Fixed core of a track drive, which holds motor and hub and takes the gear reaction. Stations in mm from the frame face, positive towards the hub.

- Frame: 12 plate, bore 190, eight M12 on 218.
- Motor flange, wider than that bore: pilot 125 x 9.5; four M8 on 170 at 15, 75, 195, 255°.
- Seal housing: bore 85, from 20 to 28, over an O-ring.
- Taper bearings, bore 55: backs at 43.5 and 93; M55 x 2 nut from 93, the outer cone sliding.
- Gear carrier: spline 1.25 x 40 teeth, 25°, from 115 to 131.
- Inside: lip seal 52 x 7 from 13; ball bearing 47 x 9 from 26; coupling 34 across to 41, 28 to 60; 18 shaft; loose thrust ring 30 x 3 from 128.
- Loads: 15 kN across at 108; 1,250 N m at the spline.
- Smallest hob: 50 diameter.
- Mud and water; 600 a year.

Flange and shaft are one sand casting in GJS-600 iron, which avoids a joint at the most heavily bent end. It is turned all over, and the spline and neck are induction hardened.

The pilot stands 13 mm high, so the motor flange clears the 12 mm plate. The flange is 250 x 20 mm.

At the inner bearing shoulder, 15 kN x 64.5 mm gives 67 MPa of bending. The inner journal is 55.02 mm for a press fit; the outer is 54.98 mm, so the nut can slide its cone.

Behind the thread the shaft drops to a 46.5 mm neck with R8. The neck lies just below the spline roots, and 1,250 N m gives 66 MPa of shear there. A 50 mm hob needs 13.7 mm to clear the thread, and has 14.

The bore steps down from the motor side: lip seal, snap ring groove, bearing, a 31 mm pocket round the coupling, then 20 mm for the shaft. Bearing and seal are therefore changed from that side.

CAD program (CadQuery, mm):

```python
"""Spindle."""

import math
import cadquery as cq

FLANGE_D, FLANGE_T = 250, 20
PILOT_D, PILOT_H = 190, 13
BOLT_HOLE = 13.5  # ISO 273 clearance for M12
FRAME_PCD, FRAME_HOLES = 218, 8
MOTOR_BORE, MOTOR_DEPTH = 125, 10  # ISO 3019-2 pilot 125 H8, for a spigot 9 to 9.5 long
MOTOR_PCD, MOTOR_ANGLES = 170, (15, 75, 195, 255)
RECESS_D, RECESS_AT = 82, 4
LIP_BORE, LIP_AT, LIP_W = 52, 13, 7  # DIN 3760 seal 40 x 52 x 7
CLIP_D = 48.2
CLIP_SLOT = 1.6
BALL_D = 47
BALL_W = 9
BALL_AT = 26
SEAT_D, SEAT_L = 85, 9  # seat of the seal carrier
SHOULDER_D, SPINDLE_BORE, POCKET_D, POCKET_TO = 68, 20, 31, 61.5  # the pocket clears the coupling
CONE_BORE = 55
MAIN_W = 22.75
CONE_AT, NUT_AT = 43.5, 93  # the backs of the two cones
THREAD_L = 8.5
NECK_D, NECK_AT, HOB_ROOM, SPINDLE_END = 46.5, 108.5, 14, 130.5  # a hob of 50 runs out short of the thread
THREAD_END = NUT_AT + THREAD_L
SPLINE_AT = THREAD_END + HOB_ROOM
M8 = (8, 6.8, 21, 26)
PRESSURE = 25
FIXED_SPLINE = (1.25, 40, PRESSURE)
FIXED_MAJOR = 52.5
SPLINE_PLAY = 0.06
RING_ROOM = 0.6
RING_SEAT = 2.5
SUN_RING = (20, 30)
JOURNAL_D = CONE_BORE + 0.02
JOURNAL_G6 = CONE_BORE - 0.02
PILOT_H8 = PILOT_D - 0.04


def C(size):
    return cq.Sketch.chamfer, size


def R(size):
    return cq.Sketch.fillet, size


SPINDLE_FACE = [(MOTOR_BORE, -PILOT_H, C(1)), (PILOT_H8, -PILOT_H, C(1.5)), (PILOT_H8, 0, R(0.5)), (FLANGE_D, 0, C(0.5))]
SPINDLE_SHAFT = [(FLANGE_D, FLANGE_T, C(0.5)), (SEAT_D, FLANGE_T, R(1.5)), (SEAT_D, FLANGE_T + SEAT_L, C(0.5)),
                 (SHOULDER_D, FLANGE_T + SEAT_L, R(3)), (SHOULDER_D, CONE_AT, C(0.5)), (JOURNAL_D, CONE_AT, R(1.5)),
                 (JOURNAL_D, CONE_AT + MAIN_W), (JOURNAL_G6, CONE_AT + MAIN_W + 1), (JOURNAL_G6, NUT_AT - 1), (CONE_BORE, NUT_AT), (CONE_BORE, THREAD_END),
                 (NECK_D, NECK_AT, R(8)), (NECK_D, SPLINE_AT), (FIXED_MAJOR, SPLINE_AT + 3), (FIXED_MAJOR, SPINDLE_END, C(0.5))]
SPINDLE_TAIL = [(SUN_RING[1] + RING_ROOM, SPINDLE_END), (SUN_RING[1] + RING_ROOM, SPINDLE_END - RING_SEAT), (SPINDLE_BORE, SPINDLE_END - RING_SEAT)]
SPINDLE_RECESS = [(SPINDLE_BORE, POCKET_TO + 3), (POCKET_D, POCKET_TO, R(2)), (POCKET_D, 44), (41, 39), (41, BALL_AT + BALL_W),
                  (BALL_D, BALL_AT + BALL_W), (BALL_D, LIP_AT + LIP_W, C(0.5)),
                  (LIP_BORE, LIP_AT + LIP_W), (LIP_BORE, RECESS_AT, C(1)), (RECESS_D, RECESS_AT, R(0.5)),
                  (RECESS_D, MOTOR_DEPTH - PILOT_H, C(0.5)), (MOTOR_BORE, MOTOR_DEPTH - PILOT_H, R(0.5))]
SEAT_GROOVE = (82, SEAT_D, FLANGE_T + 3.5, 2.65)  # O-ring 82 x 2
THREAD_RELIEF = (52, JOURNAL_D, NUT_AT - 2, 3.15)  # it starts under the corner radius of the cone
CLIP_GROOVE = (CLIP_D, BALL_D, BALL_AT - CLIP_SLOT, CLIP_SLOT)


def turned(corners):
    """Turned piece, from the diameters and heights of its half section."""
    points = [(d / 2, z) for d, z, *_ in corners]
    half = cq.Sketch().polygon(points + points[:1])
    for d, z, *edge in corners:
        for dress, size in edge:
            corner = cq.selectors.NearestToPointSelector((d / 2, z, 0))
            half = dress(half.vertices(corner), size).reset()
    return cq.Workplane("XZ").placeSketch(half).revolve(360, (0, 0, 0), (0, 1, 0))


def band(d0, d1, z, width):
    """Groove or plain ring."""
    return turned([(d0, z), (d1, z), (d1, z + width), (d0, z + width)])


def hobbed(module, teeth, pressure, thinner, z, length):
    """The gaps that a hob cuts between involute teeth, with a tooth on +x; thinner is taken off the tooth at the pitch circle."""
    pitch = module * teeth / 2
    base = pitch * math.cos(math.radians(pressure))
    root, crest = module * (teeth - 2.5) / 2, module * (teeth + 2.1) / 2

    def involute(r):
        angle = math.acos(base / r)
        return math.tan(angle) - angle

    def polar(r, degrees):
        return r * math.cos(math.radians(degrees)), r * math.sin(math.radians(degrees))

    def point(r, side, turn):
        half = 90 / teeth + math.degrees(-thinner / (module * teeth) + involute(pitch) - involute(r))
        return polar(r, turn + side * half)

    radii = [root + (crest - root) * (k / 5) ** 1.5 for k in range(6)]
    gaps = cq.Workplane("XY", origin=(0, 0, z)).circle(module * (teeth + 4) / 2)
    for k in range(teeth):
        turn = 360 * k / teeth
        gaps = (
            gaps.spline([point(r, -1, turn) for r in radii])
            .threePointArc(polar(crest, turn), point(crest, 1, turn))
            .spline([point(r, 1, turn) for r in reversed(radii)])
            .threePointArc(polar(root, turn + 180 / teeth), point(root, -1, turn + 360 / teeth))
        )
    return gaps.close().extrude(length)


def blind_hole(d, core, thread, depth):
    """A drilled hole, tapped or reamed to d for part of its depth, up from z = 0."""
    return turned([(0, 0), (d, 0), (d, thread), (core, thread), (core, depth), (0, depth + 0.3 * core)])


spindle = turned(SPINDLE_FACE + SPINDLE_SHAFT + SPINDLE_TAIL + SPINDLE_RECESS)
for groove in (SEAT_GROOVE, THREAD_RELIEF, CLIP_GROOVE):
    spindle = spindle.cut(band(*groove))
spindle = spindle.cut(hobbed(*FIXED_SPLINE, SPLINE_PLAY, SPLINE_AT, SPINDLE_END - SPLINE_AT))

frame_holes = (
    cq.Workplane("XY")
    .polarArray(FRAME_PCD / 2, 180 / FRAME_HOLES, 360, FRAME_HOLES)
    .circle(BOLT_HOLE / 2)
    .extrude(FLANGE_T)
)
spindle = spindle.cut(frame_holes)

motor_hole = blind_hole(*M8).translate((MOTOR_PCD / 2, 0, -PILOT_H))
for angle in MOTOR_ANGLES:
    spindle = spindle.cut(motor_hole.rotate((0, 0, 0), (0, 0, 1), angle))

result = spindle
```
